Inside a boiling bath, nine cups of 50 mm diameter and up to 0.26 kg must stand above the heating elements, on something that lifts out for cleaning; 100 are needed a year. From the inside front left corner of the bath's floor, the bath is 290 × 128.4 mm and the cups' feet stand at 32 mm height. Five cups are centred 34 mm from the front, at 28 to 252 mm from the left, and four at 94 mm, from 56 to 224 mm, all at 56 mm pitch. The heaters and a bulb tied to them reach up to 23 mm, and their 20 mm collars stand 6 mm in from the right wall. An 18 mm overflow pipe rises at 268 and 96 mm. A probe sticks out 20 mm from the right wall, 72 mm from the front and 74 mm up. The bulb's 1.2 mm capillary comes in through a gland that sticks out 7 mm from the same wall, 64 mm from the front and 29 mm up, and then bends down to the bulb. A lid guides the cups from above.

The shelf is a loose bridge: one 0.8 mm sheet of 316, laser cut and folded down along both long sides, which stands on the bath's floor without any fastening. Nine full cups weigh 2.3 kg even out of the water, so thin sheet is enough.

Its legs stand 2.2 mm inside the bath's walls and outside the heater tubes. It is 278 mm long and stops 10 mm short of the right wall, because the heater collars there would meet the front and rear legs, and the capillary's gland would meet the top. The top clears the bulb by about 9 mm, but its capillary by only 1.6 mm.

Under each cup is a 36 mm hole, meant to let boiling water reach the glass. But a standing cup closes its hole, and with all nine in place the steam under a top without other openings gets out only at the ends and the notch. So the top has seven 10 mm vents between the cups, through which the heaters' steam rises: four centred 58 mm from the front of the bath, at 56 to 224 mm from the left, and three at 71 mm, from 84 to 196 mm, all at 56 mm pitch. They lie at least 6 mm clear of the cups' sides, so that no cup covers them. The cup's flat foot, 47 mm across, still rests on a ring 5.5 mm wide; centring is left to the lid. A notch at the right clears the overflow pipe, and lets the shelf rise past the probe.

The part in CadQuery (millimetres):

```python
"""Bath shelf, drawn where it stands in the machine: the inside front left corner of the bath's floor is at (594, 10.8, 105.8)."""

import cadquery as cq

BATH_X, BATH_Y, BATH_Z, BATH_T, BATH_SHELF_Z = (594, 884), (10, 140), 105, 0.8, 138
BATH_PLACES = [(622 + 56 * k, 45) for k in range(5)] + [(650 + 56 * k, 105) for k in range(4)]
STEAM_VENTS, STEAM_VENT_D = [(650 + 56 * k, 69) for k in range(4)] + [(678 + 56 * k, 82) for k in range(3)], 10
PROBE_AT = (83, 180)
DRAIN_AT = (862, 107)


def block(x, y, z):
    """A block between the (low, high) limits on each axis."""
    return cq.Workplane("XY", origin=(x[0], y[0], z[0])).box(x[1] - x[0], y[1] - y[0], z[1] - z[0], centered=False)


(x0, x1), y0, y1, z = BATH_X, BATH_Y[0] + 3, BATH_Y[1] - 3, BATH_Z + BATH_T
length = (x0 + 2, x1 - 10)
under = BATH_SHELF_Z - BATH_T

outside = block(length, (y0, y1), (z, BATH_SHELF_Z)).edges("|X and >Z").fillet(2 * BATH_T)
inside = block(length, (y0 + BATH_T, y1 - BATH_T), (z, under)).edges("|X and >Z").fillet(BATH_T)
shelf = outside.cut(inside)

# passes the probe and the overflow pipe
notch = block((DRAIN_AT[0] - 11, x1), (PROBE_AT[0] - 6, DRAIN_AT[1] + 11), (under, BATH_SHELF_Z)).edges("|Z").fillet(4)
shelf = shelf.cut(notch)

top = cq.Workplane("XY", origin=(0, 0, BATH_SHELF_Z))
shelf = shelf.copyWorkplane(top).pushPoints(BATH_PLACES).circle(36 / 2).cutBlind(-BATH_T)
shelf = shelf.copyWorkplane(top).pushPoints(STEAM_VENTS).circle(STEAM_VENT_D / 2).cutBlind(-BATH_T)  # between the cups, which close their own holes

result = shelf
```
